- Job: the rear half of an arched carrying handle on a pool robot. The pair lifts 110 N, wet, by one hand.
- Datum: the seam plane between the halves; x across from the middle, y up the arch.
- The front half meets it at the seam. Seam outline, outer and inner edge on each side: (82, -75) and (63, -75); (92, -42) and (69, -42); (82, -8) and (64, -24); (71, 1) and (57, -18); (56, 7) and (47, -15); (30, 11) and (27, -13.5); (0, 12.5) and (0, -13).
- The front half has two locating holes, 3.2 across, at x ±42, y -2.5. It alone takes the screws from the body.
- The feet stand in pockets that reach 10.4 behind the seam.
- Sun, chlorine and wet hands. 20,000 a year.

The seam outline is given, so what remains is how deep the half is and how it carries load. I make it 10 mm deep, which fits the foot pockets and, with an equal front half, gives a grip of about 20 x 25 mm.

It is an open half-shell in ASA with 3 mm walls. A solid grip would sink and cool slowly. Welded to its partner it becomes a tube: 110 N at the middle of a 145 mm span gives about 5 MPa, so no inner ribs are needed.

Two pins, 3 across and 3 long, stand on posts and enter the partner's 3.2 holes, so the halves can't slip during ultrasonic welding. Two flat faces would weld weakly and unevenly, so a pointed ridge 0.4 high and 0.8 wide stands along the middle of this half's seam wall, all the way round. It melts against the partner's flat seam: its section of 0.16 mm² spreads over the 3 mm wall to a film of about 0.05, so the halves still close. The feet have no screw blocks, as the front half takes the screws.

All faces draw away from the seam, so a two-plate mould is enough. The outside has a flat band on each leg and seven small dots on the grip.

The part in CadQuery (millimetres):

```python
"""Handle rear."""

import math
import cadquery as cq

SIDES = (1, -1)
SHELL_WALL = 3
DRAFT = 0.7
HANDLE_HALF = 10
FOOT_Y = -75
HANDLE_ROWS = [((82, FOOT_Y), (63, FOOT_Y), 1), ((92, -42), (69, -42), 1), ((82, -8), (64, -24), 1),
               ((71, 1), (57, -18), 0.5), ((56, 7), (47, -15), 0.1), ((30, 11), (27, -13.5), 0), ((0, 12.5), (0, -13), 0)]
GRIP_DOTS, GRIP_DOT_PITCH, GRIP_DOT_D = 7, 5, 2.4
LEG_FACET, FACET_H = [(85.5, -65), (92.6, -42), (83.2, -10)], 6
HANDLE_DOWELS = [(s * 42, -2.5) for s in SIDES]
RIDGE_H = 0.4  # the weld's ridge is twice as wide as it is high


def lean(height, angle=DRAFT):
    return abs(height) * math.tan(math.radians(angle))


def pegs(d, start, end, spots, draft=DRAFT):
    """Round bosses or core pins, d across at start; they narrow toward end."""
    way = cq.Vector(0, 0, math.copysign(1, end - start))
    cone = cq.Solid.makeCone(d / 2, d / 2 - lean(end - start, draft), abs(end - start), cq.Vector(0, 0, start), way)
    return cq.Workplane("XY").pushPoints(spots).eachpoint(lambda loc: cone.moved(loc))


def loft_handle(section, rows):
    """The smooth bow of the handle, then its two straight-sided legs."""
    bow = [section(*row, 1) for row in rows[2:]] + [section(*row, -1) for row in rows[-2:1:-1]]
    legs = [cq.Solid.makeLoft([section(*row, side) for row in rows[:3]], True) for side in SIDES]
    return [cq.Solid.makeLoft(bow), *legs]


def handle_body(wall=0.0, seam=0.0):
    """One side of the handle, from its seam outward; with wall, the hollow in it."""
    def section(outer, inner, square, side):
        a, b = (cq.Vector(side * p[0], p[1] + wall * (p[1] == FOOT_Y), seam) for p in (outer, inner))
        way, high = (b - a).normalized(), HANDLE_HALF - wall - seam
        a, wide = a + way * wall, (b - a).Length - 2 * wall
        steer = [(0, 0), (0.2, (0.45 + 0.45 * square) * high), ((0.17 - 0.13 * square) * wide, high), (wide / 2, high), (0.86 * wide, high),
                 (wide - 0.2, high / 2), (wide, 0)]
        rise = cq.Vector(0, lean(1, 1) * (outer[1] == FOOT_Y), 1)
        p = [a + way * s + rise * n for s, n in steer]
        # the points at the knots of the cubic B-spline that these poles steer
        knots = [p[0], (p[1] * 3 + p[2] * 7 + p[3] * 2) * (1 / 12), (p[2] + p[3] * 4 + p[4]) * (1 / 6),
                 (p[3] * 2 + p[4] * 7 + p[5] * 3) * (1 / 12), p[6]]
        curve = cq.Edge.makeSpline(knots, tangents=[(p[1] - p[0]) * 3, (p[6] - p[5]) * 3], parameters=[0, 1, 2, 3, 4], scale=False)
        return cq.Wire.assembleEdges([curve, cq.Edge.makeLine(p[6], p[0])])

    bow, *legs = loft_handle(section, HANDLE_ROWS)
    return cq.Workplane(obj=bow).union(cq.Workplane("XY").newObject(legs))


def leg_facet():
    """The flat band on the outer side of the right leg."""
    band = LEG_FACET + [(x - 2, y) for x, y in reversed(LEG_FACET)]
    return cq.Workplane("XY").polyline(band).close().extrude(FACET_H, taper=1)


def handle_room():
    """The hollow in the half, less its posts."""
    return handle_body(SHELL_WALL, -1).cut(pegs(4.6, 0, HANDLE_HALF, HANDLE_DOWELS, -DRAFT))


def weld_ridge():
    """The pointed ridge along the middle of the seam's wall, as moulded: it melts in the ultrasonic weld."""
    mid = SHELL_WALL / 2

    def profile(root):  # across the ridge, and z; its root is sunk in the wall
        return [(-RIDGE_H - root, root), (0, -RIDGE_H), (RIDGE_H + root, root)]

    def section(near, far, side):
        a, b = (cq.Vector(side * x, y + mid * (y == FOOT_Y), 0) for x, y in (near, far))
        way = (b - a).normalized()
        return cq.Wire.makePolygon([a + way * (mid + s) + cq.Vector(0, 0, z) for s, z in profile(0.2)], close=True)

    (x1, _), (x0, _), _ = HANDLE_ROWS[0]
    foot = (
        cq.Workplane("YZ", origin=(x0 + mid, 0, 0))
        .polyline([(FOOT_Y + mid + s, z) for s, z in profile(0.3)])
        .close()
        .extrude(x1 - x0 - 2 * mid)
    )
    ridges = [foot.val(), foot.mirror("YZ").val()]  # across the feet
    for rows in ([(a, b) for a, b, _ in HANDLE_ROWS], [(b, a) for a, b, _ in HANDLE_ROWS]):  # the outer wall, then the inner
        ridges += loft_handle(section, rows)
    return cq.Workplane("XY").newObject(ridges)


facet = leg_facet()
handle_dots = [(GRIP_DOT_PITCH * (k - GRIP_DOTS // 2), 1) for k in range(GRIP_DOTS)]

result = (
    handle_body()
    .union(facet)
    .union(facet.mirror("YZ"))
    .cut(handle_room())
    .union(pegs(3, 0, -3, HANDLE_DOWELS, 2))
    .union(weld_ridge())
    .cut(pegs(GRIP_DOT_D, HANDLE_HALF + 1, HANDLE_HALF - 1.2, handle_dots, 5))
)
```
